Two battery packs must come out of an aircraft's nose together, by hand and without tools. Please design the tray under them.

Positions are y aft from the front rotors' tilt axis and x from the centreline. Each pack is 105 × 290 × 96 mm and 4.5 kg, centred at x = ±56, y = -660, and held by a 25 mm strap around its length. The tray slides on two rails at x = ±96 between walls at x = ±120. Ahead of y = -770 the space narrows, to ±106 at -830.

A fixed stop, with its rear face at y = -819, has a slot 81.2 mm wide. The slot's top is 4.8 mm above the rails. Thumb screws enter M5 threads at x = ±96, y = -472. A shelf begins at y = -424, and the cabin is open above.

Landings double the weight. Six a year, dry use.

The stop can hold the front down, so only the rear needs screws. A tongue 20 mm long slips through the slot. Drawing the tray back 26 mm frees it, with 8 mm left before the shelf, and then it lifts straight out.

The slot allows 4.8 mm, so the plate is 4 mm: birch plywood, laser-cut. The tongue is 80 mm wide and tapers to 70 at its tip, so it finds the slot without being watched. The body is 238 mm wide, which leaves 1 mm to each wall for guidance, and it narrows to 212 mm at the front.

Strap slots, 27 × 4 mm, lie just beyond the ends of each pack, so the straps also stop it sliding lengthwise. Four windows of 64 × 110 mm under the packs save weight. The rails carry the load near the edges.

An 84 × 30 mm hand hold at the rear lets one person pull 9 kg. The screw holes are 5.5 mm.

The model, in CadQuery:

```python
"""Battery tray."""

import cadquery as cq

PLY = 4
LONGERON_X = 120
FLOOR_Y = (-770, 998)
PACK, PACK_X, PACK_Y = (105, 290, 96), 56, -660  # 14 cells, 21 Ah; in the nose they put the centre of mass ahead of the neutral point
TRAY_Y, TRAY_SCREW_Y, TONGUE, RAIL_X, STRAP = (-818, -458), -472, (80, 20), 96, (25, 1.5)
TRAY_HALF = LONGERON_X - 1
FLOOR_NOSE = (106, -830)

(nose, end), (wide, long) = TRAY_Y, TONGUE
edge = [(wide / 2 - 5, nose - long), (wide / 2, nose - long / 3), (wide / 2, nose), (FLOOR_NOSE[0], nose), (TRAY_HALF, FLOOR_Y[0]), (TRAY_HALF, end)]

windows = (
    cq.Workplane("XY", origin=(0, PACK_Y, 0))
    .rarray(2 * PACK_X, PACK[1] / 2 - 10, 2, 2)
    .rect(64, 110)
    .extrude(PLY)
    .edges("|Z")
    .fillet(15)
)
hand_hold = (
    cq.Workplane("XY", origin=(0, end - 29, 0))
    .rect(84, 30)
    .extrude(PLY)
    .edges("|Z")
    .fillet(14)
)

# the longerons guide it, and its tapered tongue slides under the stop
tray = (
    cq.Workplane("XY")
    .polyline(edge + [(-x, y) for x, y in edge[::-1]])
    .close()
    .extrude(PLY)
    .faces(">Z")
    .workplane(origin=(0, 0, 0))
    .pushPoints([(side * RAIL_X, TRAY_SCREW_Y) for side in (1, -1)])
    .hole(5.5)
    .faces(">Z")
    .workplane(origin=(0, PACK_Y, 0))
    .rarray(2 * PACK_X, PACK[1] + 4, 2, 2)
    .rect(STRAP[0] + 2, 4)
    .cutThruAll()
    .cut(windows)
    .cut(hand_hold)
)

result = tray
```
